This part carries a 134 mm wheel and drives it from a half shaft. z = 0 is the centre of the shaft's ball, z outward.

- Half shaft: 4.4 mm thick, ball 7 mm, cross pin 2 x 12 mm. In front it can stand up to 40 degrees to the axle. The ball needs 4 mm of depth outward.
- Bearings: 10 x 15 x 4 at z = 5 to 9, and 5 x 10 x 4 at z = 11 to 15. The bore round the inner end is 15 mm.
- Wheel drive: a 5.02 mm bore from z = 15 to 20, turned by a 2 mm cross pin at z = 16.7.
- Rim: 5.3 mm bore, clamped from z = 20 to 22.5 under a 1 mm washer and an M4 locknut 5 mm high.
- Loads: 0.6 N m drive; 15 N sideways at the tyre's foot in a bend; 60 N upward at z = 20 on landing.
- Grit and dust. 48 a year, one design for all wheels.

A weak place is the 5 mm shaft where the drive pin crosses it. In a bend 15 N x 67 mm = 1,000 N mm bends it, and with the 2 mm hole across the bend its section modulus is only about 5 mm³. That gives some 200 MPa, so the axle is 42CrMo4.

It is turned from bar, socket first. Both bearing seats and the thread then follow in one chucking, which keeps the wheel true. A 12 mm cup steps to 10 mm for the large bearing, 6.4 mm between the bearings, and 5 mm for the small bearing and the wheel.

The 7.1 mm socket flares at 40 degrees from 0.8 mm inside the ball's centre, so the shaft can reach 40 degrees without touching. The price is a rim only 0.6 mm thick at the mouth. A 2.2 mm slot takes the shaft's pin.

The 5 mm diameter runs on to z = 21.5 and centres the rim. The M4 thread ends at z = 30, 1.5 mm beyond the nut.

CAD program (build123d, mm):

```python
"""Stub axle."""

from math import radians, tan
from build123d import *

SMALL = (5, 10, 4)
PIN_D = 2
PIN_SLOT = 2.2
CUP_R, CUP_BORE_R, CUP_MOUTH, CUP_DEPTH, SLOT_DEPTH = 6, 3.55, 3.5, 4, 4.5
AXLE_MOUTH, AXLE_THROAT, AXLE_FLARE = 3, 0.8, 40  # the cup's mouth flares from the throat at z = -0.8 to its edge at z = -3, so that the half shaft can stand at 40 degrees to the axle
PLAY = 0.15
HUB_BEARINGS = (5, 11)
HEX_Y = HUB_BEARINGS[1] + SMALL[2]
AXLE_PIN, AXLE_THREAD, AXLE_END = HEX_Y + 1.7, HEX_Y + 6.5, HEX_Y + 15
ADD = Mode.ADD
CUT = Mode.SUBTRACT
X, Y, Z = Vector(1, 0, 0), Vector(0, 1, 0), Vector(0, 0, 1)
WAY = {"x": X, "y": Y, "z": Z}


def across(axis, at):
    return {"x": Plane.YZ.offset(at), "y": Plane.XZ.offset(-at), "z": Plane.XY.offset(at)}[axis]


def prism(axis, a, b, points, r=0, mode=ADD):
    """A polygon with corners of radius r, extruded from a to b."""
    with BuildSketch(across(axis, a)) as outline:
        Polygon(*points, align=None)
        if r:
            fillet(outline.vertices(), r)
    extrude(outline.sketch, b - a, dir=WAY[axis], mode=mode)


def block(x, y, z, r=0, axis="z", mode=ADD):
    """A block over three spans; its edges along the axis have the radius r."""
    along, (u, v) = {"x": (x, (y, z)), "y": (y, (x, z)), "z": (z, (x, y))}[axis]
    prism(axis, *along, [(u[0], v[0]), (u[1], v[0]), (u[1], v[1]), (u[0], v[1])], r, mode)


def rounds(axis, a, b, d, centres=((0, 0),), mode=ADD):
    """Round bosses from a to b."""
    with BuildSketch(across(axis, a)) as circles:
        with Locations(*centres):
            Circle(d / 2)
    extrude(circles.sketch, b - a, dir=WAY[axis], mode=mode)


def holes(axis, a, b, d, centres=((0, 0),)):
    rounds(axis, a, b, d, centres, CUT)


def contour(points):
    """A closed face through points; a pair of points in brackets is an arc through the first to the second."""
    with BuildSketch() as face:
        with BuildLine():
            here = points[0]
            for step in [*points[1:], points[0]]:
                if isinstance(step, list):
                    ThreePointArc(here, *step)
                    here = step[1]
                elif step != here:
                    Line(here, step)
                    here = step
        make_face()
    return face.sketch


def spun(points, place=Location(), mode=ADD):
    """A profile of (radius, height) revolved about the z axis of place."""
    revolve(place * (Plane.XZ * contour(points)), Axis.Z.located(place), mode=mode)


def turned(outside, inside=None):
    """A turned body from its outer profile and its bore, both listed with z rising."""
    ends = [(0, outside[0][1]), (0, outside[-1][1])]
    spun([*outside, *reversed(inside or ends)])


def pin_slot(centre, way):
    block((-CUP_R, CUP_R), (-PIN_SLOT / 2, PIN_SLOT / 2), sorted((centre - way * SLOT_DEPTH, centre + way * CUP_MOUTH)), mode=CUT)


AXLE_OUTSIDE = [(CUP_R, -AXLE_MOUTH), (CUP_R, HUB_BEARINGS[0] - PLAY - 0.3), (CUP_R - 0.3, HUB_BEARINGS[0] - PLAY), (5, HUB_BEARINGS[0] - PLAY), (5, HUB_BEARINGS[0] + 3.7), (4.7, HUB_BEARINGS[0] + 4), (3.2, HUB_BEARINGS[0] + 4),
                (3.2, HUB_BEARINGS[1]), (2.5, HUB_BEARINGS[1]), (2.5, AXLE_THREAD - 0.3), (2.2, AXLE_THREAD), (2, AXLE_THREAD), (2, AXLE_END - 0.5), (1.5, AXLE_END)]
AXLE_SOCKET = [(CUP_BORE_R, CUP_DEPTH), (CUP_BORE_R, -AXLE_THROAT), (CUP_BORE_R + (AXLE_MOUTH - AXLE_THROAT) * tan(radians(AXLE_FLARE)), -AXLE_MOUTH)]

with BuildPart() as axle:
    turned(AXLE_OUTSIDE, [*AXLE_SOCKET[::-1], (0, CUP_DEPTH), (0, AXLE_END)])
    pin_slot(0, -1)
    holes("y", -3, 3, PIN_D, [(0, AXLE_PIN)])

result = axle.part
```
